- Front of an outdoor meter box. It traps the meter, keeps rain out and comes off without tools over the fitted meter.
- Datum: centreline x, box's foot y, cover's front face z 0, outward positive (mm).
- Meter: axis at y 153, rim 176.5 across, dome up to 164.
- Roof skirt: lower edge at y 278, its inner face at z 0.8. The cover may tilt 20° about that edge.
- Box sides: outer faces at x ±98.5, inner at ±97.3; earthing pips reach ±99.3 at y 153, z -8, with the cover on. The sides' edges are bent 1.5° further out than they then sit, so they spring outward against the cover. Overall box width is 203.
- Two meter supports stop the cover's inner face at z -1.2.
- Keeper plate, x ±15, from z -14.5 to 7.5: top face at y 3.7, underside at 2.2. The cover stands on it.
- Latch pivot: a 3 mm rivet tail at x 31.5, y 6.7.
- 50,000 a year.

The opening decides the shape. At 172 mm it overlaps the meter's rim by about 2 mm all round. Tilted 16 degrees it still passes about 165 mm, so a 164 mm dome should just go through, which needs a test. A bead 10 mm high round the opening makes room for the rim and stiffens the sheet.

The cover needs no hinge. Its top tucks 5.5 mm behind the skirt, and then rises on inward as a baffle, 11 mm above the skirt's edge, to stop rain blown up through the slot. The baffle is 193 mm wide, so it fits between the box's sides. Flanges 11 mm deep wrap the sides and press on the earthing pips. A notch 34 mm wide sits over the keeper.

I draw it from 1.2 mm galvanised steel. The bead slopes and has open radii for that, and the opening is pierced after forming so that it stays round. Powder coat follows, with the pips' tracks left bare.

CAD program (CadQuery, mm):

```python
"""Cover."""

import math

import cadquery as cq

T = 1.2
DRAW_R = 1.5
BOX_H = 292
METER_Y = 153
FLOOR_Y = 3.7
SKIRT_H = 14
COVER_W, COVER_FLANGE, COVER_CORNER = 201, 11, 3.5
TUCK, RAIN_LAP, BAFFLE_W = 5.5, 11, 193  # behind the skirt the top turns in between the sides, and rises on as a baffle
SKIRT_Y = BOX_H - SKIRT_H
COVER_H = SKIRT_Y + TUCK
BAFFLE_LINE = [(SKIRT_Y, -T / 2), (COVER_H + DRAW_R + T / 2, -T / 2), (SKIRT_Y + RAIN_LAP - T / 2, -COVER_FLANGE)]
BEAD_FOOT, BEAD_TOP, BEAD_H, BEAD_R, OPENING = 95, 92, 10, 6, 172  # it traps a socket meter's rim of 176.5 (ANSI C12.10), and tilts over its dome
NOTCH_W, NOTCH_H, NOTCH_DEPTH, NOTCH_R = 34, FLOOR_Y, 4, 1.5  # the cover stands on the keeper; its flange runs on unbroken below
PIVOT = (31.5, 6.7)
TAIL_D = 3


def folded(line, t, r, length):
    """A bent strip, centred on the plane of its section."""
    (y0, z0), (y1, z1), (y2, z2) = line
    lean = math.atan2(y2 - y1, z1 - z2)
    miter = t / 2 * math.tan((math.pi / 2 - lean) / 2)
    dy, dz = t / 2 * math.cos(lean), t / 2 * math.sin(lean)
    outer = (y1 + miter, z1 + t / 2)
    inner = (y1 - miter, z1 - t / 2)
    return (
        cq.Workplane("YZ")
        .polyline([(y0, z0 + t / 2), outer, (y2 + dy, z2 + dz), (y2 - dy, z2 - dz), inner, (y0, z0 - t / 2)])
        .close()
        .extrude(length / 2, both=True)
        .edges(cq.selectors.NearestToPointSelector((0, *outer)))
        .fillet(r + t)
        .edges(cq.selectors.NearestToPointSelector((0, *inner)))
        .fillet(r)
    )


def cover_form(flange):
    bead = cq.Solid.makeCone(BEAD_FOOT, BEAD_TOP, BEAD_H, pnt=cq.Vector(0, METER_Y, 0))
    return (
        cq.Workplane("XY")
        .box(COVER_W, COVER_H, flange)
        .translate((0, COVER_H / 2, -flange / 2))
        .edges("|Z")
        .edges("<Y")
        .fillet(COVER_CORNER)
        .faces(">Z")
        .edges("not >Y")
        .fillet(DRAW_R + T)
        .union(cq.Workplane(obj=bead))
        .edges(cq.selectors.RadiusNthSelector(-1))
        .fillet(DRAW_R + T)
        .faces(">Z")
        .edges()
        .fillet(BEAD_R)
        .faces("<Z or >Y")
        .shell(-T)
    )


notch = (
    cq.Workplane("XY")
    .rect(NOTCH_W, 2 * NOTCH_H)
    .extrude(-NOTCH_DEPTH)
    .edges("|Z")
    .fillet(NOTCH_R)
)

cover = (
    cover_form(COVER_FLANGE)
    .union(folded(BAFFLE_LINE, T, DRAW_R, BAFFLE_W))
    .copyWorkplane(cq.Workplane("XY", origin=(0, 0, BEAD_H)))
    .pushPoints([(0, METER_Y)])
    .hole(OPENING)
    .copyWorkplane(cq.Workplane("XY", origin=(0, 0, BEAD_H)))
    .pushPoints([PIVOT])
    .hole(TAIL_D + 0.1)
    .cut(notch)
)

result = cover
```
